We need the round work table of a manual wire bonder. A workholder with a flat sole 95 mm across stands loose on it, and the operator slides it by hand up to 70 mm from the centre in any direction. Its height is set once, so it must not rise or fall on the way.

Take the centre of the top face as datum. The table sits on a tubular pedestal, 88 mm outside and 50.8 mm inside, with M5 threads 32.5 mm to the left and right of the axis. The pedestal moves 7 mm any way and takes the table with it. The cover below lies 7 mm under the top face. At the rear, a fixed plug ends 128 mm from the centred axis, at the table's height.

The load is 20 N, at worst at the rim. The room is dry and clean, and the top is wiped often. Plan for 300 a year.

A holder that slides about on the table would wear through paint, so the table is uncoated 430 stainless steel. The disc is laser-cut from plate, drilled, milled round and ground flat on both faces, which keeps the work at its set height.

The diameter is 230 mm. At 70 mm of travel the 95 mm sole then overhangs by only 70 + 47.5 - 115 = 2.5 mm. At the rear, 128 - 7 - 115 = 6 mm stays free before the plug.

A thickness of 4.5 mm leaves 2.5 mm above the cover. With 20 N at the rim, 71 mm outside the pedestal, the 212 mm wide section there sees 20 x 71/(212 x 4.5²/6) = 2 MPa.

Two M5 screws hold it. Their heads are countersunk, since the sole slides across them. Both rims have 0.6 mm chamfers, and there are six plain 3.3 mm holes.

CAD program (build123d, mm):

```python
"""Table."""

from build123d import *

ADD = Mode.ADD
CUT = Mode.SUBTRACT
SIDES = (-1, 1)
HERE = [Location()]


def raised(seats, by):
    return [s * Pos(0, 0, by) for s in seats]


def grid(us, vs):
    return [Pos(u, v, 0) for u in us for v in vs]


CLEAR = {2: 2.4, 3: 3.4, 4: 4.5, 5: 5.5, 6: 6.6, 8: 9}
TABLE_D = 230
TABLE_T = 4.5
TABLE_EDGE = 0.6
TABLE_HOLES = grid((-26, 26), [38]) + grid((-4, 4), (-88, 88))
TABLE_BOLTS = [Pos(0, s * 32.5, 0) for s in SIDES]


def rounds(seats, d, z0, z1, mode=ADD):
    with Locations(*raised(seats, (z0 + z1) / 2)):
        Cylinder(d / 2, abs(z1 - z0), mode=mode)


def cones(seats, d0, d1, z0, z1, mode=ADD):
    with Locations(*raised(seats, (z0 + z1) / 2)):
        Cone(d0 / 2, d1 / 2, z1 - z0, mode=mode)


def bores(seats, d, z0, z1):
    rounds(seats, d, z0, z1, CUT)


def countersinks(seats, d, depth):
    bores(seats, CLEAR[d], -depth, 0)
    cones(seats, d, 2.24 * d, -0.62 * d, 0, CUT)


with BuildPart() as table:
    rounds(HERE, TABLE_D, -TABLE_T, 0)
    chamfer(table.edges().filter_by(GeomType.CIRCLE), TABLE_EDGE)
    countersinks(TABLE_BOLTS, 5, TABLE_T)
    bores(TABLE_HOLES, 3.3, -TABLE_T, 0)

result = table.part
```
